Closing the rear of a power take-off's clutch barrel, this cover carries the output shaft's rear bearing and brings in its oil. Measured rearward from the joint face, the barrel offers a 100 mm bore in front of 0 and three M8 threads on a 61 mm radius at 30, 175 and 242 degrees, anticlockwise from the right as seen from behind. The 72 x 17 mm ball bearing lies from -6.7 to 10.3 and needs a few tenths of a millimetre of end float. Behind it the shaft is 34.85 mm to 16.3, then a 13.85 mm tail runs to 24.8 with a 14 mm PTFE seal ring at 22. Clutch oil at 14 bar must reach the tail's end, lubricating oil the shoulder in front of the tail, and return oil must leave the bearing space, all through 1/8 NPT hoses. The bearing brings about 2 kN radially and up to 1.6 kN endways. There is 55 mm of room behind the joint; road spray; 4,000 a year.

Bearing, tail seal and barrel must share one axis, so I lay out everything concentric to be cut in a single chucking of a grey iron sand casting. The 99.95 mm spigot has an O-ring groove. The 72 mm bearing seat leaves 0.4 mm behind the outer ring for float.

Next comes a 35 mm bore round the 34.85 mm shaft end. The 0.075 mm gap throttles the lubricating oil, so that most of it goes into the shaft. A 14 mm bore follows for the seal ring, then a 13 mm chamber for the clutch oil. At 14 bar that pushes on only 14 mm: 215 N.

A 44 x 42 mm block behind the dome gives depth for the threads. The clutch port enters from its side and the lubricating port from its end, each through a 4 mm passage. Two return ports open straight into the bearing space, above and below the axis, and the one not used is plugged. The cover ends 38 mm behind the joint.

CAD program (CadQuery, mm):

```python
"""Rear cover.

z runs rearward along the shaft, with the joint face at 91.7 (BARREL_END); y points up.
"""

import math
import cadquery as cq


def polar(r, angle):
    return cq.Vector(r * math.cos(math.radians(angle)), r * math.sin(math.radians(angle)))


STOCK, DRAFT, PARTING = 2, 1.5, -1.5
BARREL_R = 59.7
BARREL_END = 91.7
RIB_R = 11.2
RIB_BLEND = 20
LUG_CIRCLE = 61
LUG_ANGLES = (30, 175, 242)
LUGS = [polar(LUG_CIRCLE, a) for a in LUG_ANGLES]
PORT_D = 10.24
PORT_PITCH = 0.941
PORT_DRILL = 8.7
SCREW_CLEAR = 9
COVER_PARTING, COVER_BACK, COVER_SEAT, COVER_SEAT_D = 105, 107.3, 106.8, 16
DOME_D, DOME_Z, BLOCK, COVER_END = 92, 112.5, (44, 42), 129.7
SPIGOT_D, SPIGOT_Z, FEED_Z, RETURN_R, CHAMBER_D, CHAMBER_Z = 100, 82.5, 121, 29.5, 13, 124
FEED_SEAT_D, PORT_TAP, PASSAGE_D = 22, 9, 4
GALLERY_PORT, GALLERY_Z = polar(15, 225), (108, 111)  # lubricating oil enters the shaft from a room behind its last shoulder
BALL_BORE, BALL_D, BALL_WIDTH, BALL_Z, BALL_SHOULDER = 35, 72, 17, (-45.6, 85), 62  # 6207
END_FLOAT = 0.4
GROOVE_DEPTH = 2
GROOVE_WIDTH = 3.3
SHAFT_Z = (-52.8, 116.5)
TAIL_D = 14
PLAY = 0.05
COVER_RING = 87.2


def turned(points):
    """A solid of revolution from the (diameter, z) corners of its outline."""
    return (
        cq.Workplane("XZ")
        .polyline([(d / 2, z) for d, z in points])
        .close()
        .revolve(360, (0, 0), (0, 1))
    )


def ring(bore, d, z0, z1):
    return turned([(bore, z0), (d, z0), (d, z1), (bore, z1)])


def drilled(points, d, z0, z1):
    """Round holes of diameter d at the points, from z0 to z1."""
    return cq.Workplane("XY", origin=(0, 0, z0)).pushPoints(points).circle(d / 2).extrude(z1 - z0)


def ribbed(less=0):
    """The barrel's section with its three screw ribs."""
    barrel, rib = BARREL_R - less, RIB_R - less
    # the blend's centre, seen from the axis and from the lug
    reach, arm = BARREL_R + RIB_BLEND, RIB_R + RIB_BLEND
    half = math.acos((reach**2 + LUG_CIRCLE**2 - arm**2) / (2 * reach * LUG_CIRCLE))
    turn = math.degrees(math.asin(reach * math.sin(half) / arm))
    half = math.degrees(half)

    before = LUG_ANGLES[-1] - 360
    start = polar(barrel, before + half)
    section = cq.Workplane("XY").moveTo(start.x, start.y)
    for a, lug in zip(LUG_ANGLES, LUGS):
        section = (
            section.threePointArc(polar(barrel, (before + a) / 2), polar(barrel, a - half))
            .tangentArcPoint(lug + polar(rib, a - turn), relative=False)
            .threePointArc(lug + polar(rib, a), lug + polar(rib, a + turn))
            .tangentArcPoint(polar(barrel, a + half), relative=False)
        )
        before = a
    return section.close()


def tapped(d, pitch, z, depth, drill):
    """A blind tapped hole down from the face at z, with the tap drill's run-out."""
    floor = z - depth - 1.6 * pitch
    return turned([(0, z), (d, z), (d, z - depth), (drill, z - depth), (drill, floor), (0, floor - 0.18 * drill)])


BEARING_BACK = BALL_Z[1] + BALL_WIDTH
SPIGOT = [(SPIGOT_D - PLAY - 2, SPIGOT_Z), (SPIGOT_D - PLAY, SPIGOT_Z + 1), (SPIGOT_D - PLAY, BARREL_END)]
COVER_SEATS = [
    (BALL_D + 2, SPIGOT_Z),
    (BALL_D, SPIGOT_Z + 1),
    (BALL_D, BEARING_BACK + END_FLOAT),
    (BALL_SHOULDER, BEARING_BACK + END_FLOAT),
    (BALL_SHOULDER, BEARING_BACK + 2),
    (BALL_BORE + 1, BEARING_BACK + 2),
    (BALL_BORE, BEARING_BACK + 2.5),
    (BALL_BORE, GALLERY_Z[1]),
    (TAIL_D + 2, GALLERY_Z[1]),
    (TAIL_D, GALLERY_Z[1] + 1),
    (TAIL_D, SHAFT_Z[1] + 1),
    (CHAMBER_D, SHAFT_Z[1] + 2),
    (CHAMBER_D, CHAMBER_Z),
]
RETURN_PORTS = [(0, side * RETURN_R) for side in (1, -1)]
FEED_SEAT = BLOCK[0] / 2 - 1.5


def cover_casting():
    less = (2 * BARREL_END - PARTING - COVER_PARTING) * math.tan(math.radians(DRAFT))
    back = (
        ribbed(less)
        .extrude(COVER_BACK - COVER_PARTING, taper=DRAFT)
        .faces(">Z")
        .edges()
        .fillet(1.5)
        .translate((0, 0, COVER_PARTING))
    )
    front = (
        ribbed(less)
        .extrude(COVER_PARTING - BARREL_END + STOCK, taper=DRAFT)
        .mirror("XY")
        .translate((0, 0, COVER_PARTING))
    )
    spigot = turned([(0, SPIGOT_Z - STOCK), (SPIGOT_D + 2 * STOCK - 1, SPIGOT_Z - STOCK), (SPIGOT_D + 2 * STOCK, BARREL_END), (0, BARREL_END)])
    dome = turned([(0, COVER_BACK - 1), (DOME_D, COVER_BACK - 1), (DOME_D - 3, DOME_Z), (0, DOME_Z)])
    block = (
        cq.Workplane("XY", origin=(0, 0, DOME_Z))
        .placeSketch(cq.Sketch().rect(*BLOCK).vertices().fillet(4))
        .extrude(COVER_END - DOME_Z, taper=2)
    )

    body = back.union(front).union(spigot).union(dome)
    body = body.edges(cq.selectors.NearestToPointSelector((0, 0, COVER_BACK))).fillet(2)
    body = body.faces(">Z").edges().fillet(2.5)
    body = body.union(block)
    block_root = cq.selectors.BoxSelector((-30, -30, DOME_Z - 1), (30, 30, DOME_Z + 1), boundingbox=True)
    body = body.edges(block_root).fillet(2)
    return body.faces(">Z").edges().fillet(2)


part = cover_casting()
part = part.cut(turned([(0, SPIGOT_Z - 5), (160, SPIGOT_Z - 5), (160, BARREL_END), *SPIGOT[::-1], *COVER_SEATS, (0, CHAMBER_Z)]))
part = part.cut(ring(SPIGOT_D - 2 * GROOVE_DEPTH, SPIGOT_D, COVER_RING - GROOVE_WIDTH / 2, COVER_RING + GROOVE_WIDTH / 2))

part = part.cut(drilled(LUGS, SCREW_CLEAR, BARREL_END, COVER_SEAT))
part = part.cut(drilled(LUGS, COVER_SEAT_D, COVER_SEAT, DOME_Z))
part = part.cut(drilled(RETURN_PORTS, PORT_D, BEARING_BACK, DOME_Z))

for tool in (
    drilled([(0, 0)], FEED_SEAT_D, FEED_SEAT, DOME_D),
    tapped(PORT_D, PORT_PITCH, FEED_SEAT, PORT_TAP, PORT_DRILL),
    drilled([(0, 0)], PASSAGE_D, 0, FEED_SEAT),
):
    part = part.cut(tool.rotate((0, 0, 0), (0, 1, 0), 90).translate((0, 0, FEED_Z)))

part = part.cut(tapped(PORT_D, PORT_PITCH, COVER_END, PORT_TAP, PORT_DRILL).translate(GALLERY_PORT))
part = part.cut(drilled([GALLERY_PORT], PASSAGE_D, GALLERY_Z[1], COVER_END))

result = part
```
